- Job: the large gear of a 6:1 spur pair that turns a robot's column. It passes the pinion's drive to a reducer's input shaft.
- Datum: the shaft's 48 mm shoulder, on which the gear stands; heights run up the shaft.
- Shaft: seat 40.04 mm in diameter, with a 12 × 8 × 45 key sunk 5 mm and centred at 25 mm. A ring on the shaft bears on the gear at 50 mm.
- Pinion: module 2, 20 teeth, 20° pressure angle, axis 140 mm away, teeth from -1 to 23 mm, each thinned by 0.12 mm.
- Load: 432 Nm peak in both directions, at up to 583 rpm.
- Room: 190 mm radius up to 26 mm, then 38 mm radius.
- Runs in oil.
- 800 a year.

A 6:1 ratio on a 20-tooth pinion gives 120 teeth, a 240 mm pitch circle and a 244 mm outside diameter. The peak tooth force is 432 / 0.12 = 3,600 N. On a face 22 mm wide that is 3,600 / (22 × 2) = 82 MPa, or roughly 180 MPa at the root with the form factor, which case-hardened 16MnCr5 carries.

The rim stays inside the pinion's face at both ends. A 64 mm hub runs on to 50 mm, so that the key has its full length and the ring has a face to bear on.

The teeth are hobbed and then run as hardened, without grinding. Each is thinned by 0.12 mm to leave room for distortion, which makes 0.24 mm of play with the pinion. The bore is ground to 40 mm after hardening, true to the teeth, and presses on with 0.04 mm of interference. The keyway is broached right through.

The model, in build123d:

```python
"""Centre wheel."""

import math
from functools import cache
from typing import NamedTuple
from build123d import *

LEAD = 0.6  # lead-in chamfer
PITCH = {3: 0.5, 4: 0.7, 5: 0.8, 6: 1, 8: 1.25, 10: 1.5, 12: 1.75, 16: 2, 20: 2.5, 24: 3}
WHEEL_KEY = (12, 8, 45, 5)  # DIN 6885 A: width, height, length, depth in the shaft
MODULE = 2
WHEEL_TEETH = 120
WHEEL_W = 22
WHEEL_HUB = 50


def polar(r, angle):
    return r * math.cos(math.radians(angle)), r * math.sin(math.radians(angle))


Z = (0, 0, 1)


class Drill(NamedTuple):
    """A hole from z = 0 of its frame down. With thread, d is the thread's size and thread its length. flat: a spot face; cone: with the drill's point."""
    at: Location
    d: float
    depth: float
    thread: float = 0
    pitch: float = 0
    reamed: bool = False
    flat: bool = False
    cone: bool = False

    @property
    def core(self):
        return round(self.d - (self.pitch or PITCH[self.d]) + 0.001, 1) if self.thread else self.d


class Seat(NamedTuple):
    """A milled face or bore whose floor is z = 0 of its frame. open: the diameter that is already free; island: a boss left standing;
    span: stretches the circle to a rounded rectangle; fit: a finished wall with a lead-in at its mouth; undercut: a groove in a bore."""
    at: Location
    d: float
    height: float
    open: float = 0
    fit: bool = False
    span: tuple = (0, 0)
    island: float = 0
    undercut: bool = False


def outline(corners):
    """A flat face through corners (x, y) or (x, y, radius)."""
    turn = sum(a[0] * b[1] - b[0] * a[1] for a, b in zip(corners, [*corners[1:], corners[0]]))
    with BuildSketch() as sketch:
        Polygon(*[c[:2] for c in (corners if turn > 0 else corners[::-1])], align=None)
        for c in corners:
            if len(c) > 2:
                fillet(sketch.vertices().sort_by_distance((*c[:2], 0))[0], c[2])
    return sketch.sketch


def oblong(w, h, r):
    with BuildSketch() as sketch:
        if max(w, h) - 2 * r < 1e-6:
            Circle(r)
        elif min(w, h) - 2 * r < 1e-6:
            SlotOverall(max(w, h), min(w, h), rotation=0 if w > h else 90)
        else:
            RectangleRounded(w, h, r)
    return sketch.sketch


def slab(face, z0, z1, at=Location(), edge=0):
    """The face extruded from z0 to z1 of a frame, its upper edge rounded."""
    with BuildPart() as part:
        extrude(Pos(0, 0, z0) * face, amount=z1 - z0, dir=Z)
        if edge:
            fillet(part.edges().group_by(Axis.Z)[-1], edge)
    return at * part.part


def spun(corners, at=Location()):
    """Corners (r, z) revolved about z of a frame."""
    with BuildPart() as part:
        revolve(Plane.XZ * outline(corners), Axis.Z)
    return at * part.part


def tube(outer, inner, z0, z1, at=Location()):
    return spun([(inner / 2, z0), (outer / 2, z0), (outer / 2, z1), (inner / 2, z1)], at)


def block(x0, x1, y0, y1, z0, z1, at=Location()):
    return slab(outline([(x0, y0), (x1, y0), (x1, y1), (x0, y1)]), z0, z1, at)


def broken(corners, size=0.5):
    """A turned profile (r, z), anticlockwise, with a lead-in chamfer on every square outside corner."""
    out = []
    for a, b, c in zip([corners[-1], *corners], corners, [*corners[1:], corners[0]]):
        u, v = Vector(*b) - Vector(*a), Vector(*c) - Vector(*b)
        if b[0] > 0 and u.normalized().cross(v.normalized()).Z > 0.99 and min(u.length, v.length) > 2.4 * size:
            out += [tuple(Vector(*b) - u.normalized() * size)[:2], tuple(Vector(*b) + v.normalized() * size)[:2]]
        else:
            out.append(b)
    return out


@cache
def cutter(f):
    if isinstance(f, Drill) and f.cone:
        return spun([(0, -f.depth - 0.3 * f.d), (f.d / 2, -f.depth), (f.d / 2, 0.4), (0, 0.4)])
    if isinstance(f, Drill):
        steps = [(f.core / 2, -f.depth), (f.core / 2, -f.thread), (f.d / 2, -f.thread)] if f.thread else [(f.d / 2, -f.depth)]
        return spun([(0, -f.depth), *steps, (f.d / 2, 0.4), (0, 0.4)])
    if any(f.span):
        return slab(oblong(f.span[0] + f.d, f.span[1] + f.d, f.d / 2), 0, f.height)
    mouth = [(f.d / 2, f.height - LEAD), (f.d / 2 + LEAD + 0.2, f.height + 0.2)] if f.fit else [(f.d / 2, f.height)]
    return spun([(f.island / 2, 0), (f.d / 2, 0), *mouth, (f.island / 2, mouth[-1][1])])


def machined(blank, features):
    """The blank with its seats milled, then its holes drilled and tapped."""
    with BuildPart() as part:
        add(blank)
        for f in features:
            if isinstance(f, Seat) and f.d > 30:
                add(f.at * cutter(f._replace(at=None)), mode=Mode.SUBTRACT)
        for kind in (Seat, Drill):
            if cuts := [f.at * cutter(f._replace(at=None)) for f in features if isinstance(f, kind) and (kind is Drill or f.d <= 30)]:
                add(cuts, mode=Mode.SUBTRACT)
    return part.part


def stepped(outside, inside=None, chamfer=0.5):
    """A profile from diameters and the heights between them: z0, d, z1, d, z2 ..."""
    def side(steps):
        return [(d / 2, z) for d, a, b in zip(steps[1::2], steps[0::2], steps[2::2]) for z in (a, b)]
    return broken(side(outside) + side(inside or (outside[0], 0, outside[-1]))[::-1], chamfer)


def turned(profile, grooves=(), cuts=()):
    with BuildPart() as part:
        add(spun(profile))
        for r0, r1, z0, z1 in grooves:
            add(tube(2 * r1, 2 * r0, z0, z1), mode=Mode.SUBTRACT)
    return machined(part.part, cuts) if cuts else part.part


WHEEL_PROFILE = stepped((0, MODULE * (WHEEL_TEETH + 2), WHEEL_W, 64, WHEEL_HUB), (0, 40, WHEEL_HUB))
WHEEL_KEYWAY = 20 + 3.3
BACKLASH = 0.12  # off each tooth; the teeth run as hardened


def flank_angle(module, teeth, r, backlash=BACKLASH):
    """Half the angle, in degrees, that a 20 degree involute tooth spans at radius r."""
    base, pressure = module * teeth / 2 * math.cos(math.radians(20)), math.radians(20)
    here = math.acos(min(base / r, 1))
    return math.degrees((math.pi * module / 2 - backlash) / (module * teeth) + math.tan(pressure) - pressure - math.tan(here) + here)


def tooth_gaps(module, teeth, z0, z1, backlash=BACKLASH):
    r = module * teeth / 2
    radii = (max(r - 1.25 * module, r * math.cos(math.radians(20))), r, r + 1.25 * module)
    low = [polar(q, flank_angle(module, teeth, q, backlash)) for q in radii]
    high = [polar(q, 360 / teeth - flank_angle(module, teeth, q, backlash)) for q in radii]
    root = (r - 1.25 * module) / radii[0]
    with BuildSketch() as gap:
        with BuildLine():
            ThreePointArc(*low)
            Line(low[2], high[2])
            ThreePointArc(*high)
            Polyline(high[0], *([(x * root, y * root) for x, y in (high[0], low[0])] if root < 1 else []), low[0])
        make_face()
    one = slab(gap.sketch, z0, z1)
    return [Rot(0, 0, 360 * k / teeth) * one for k in range(teeth)]


with BuildPart() as part:
    add(turned(WHEEL_PROFILE))
    add(block(0, WHEEL_KEYWAY, -WHEEL_KEY[0] / 2, WHEEL_KEY[0] / 2, -1, WHEEL_HUB + 1), mode=Mode.SUBTRACT)
    add(tooth_gaps(MODULE, WHEEL_TEETH, -1, WHEEL_W + 1), mode=Mode.SUBTRACT)

result = part.part
```
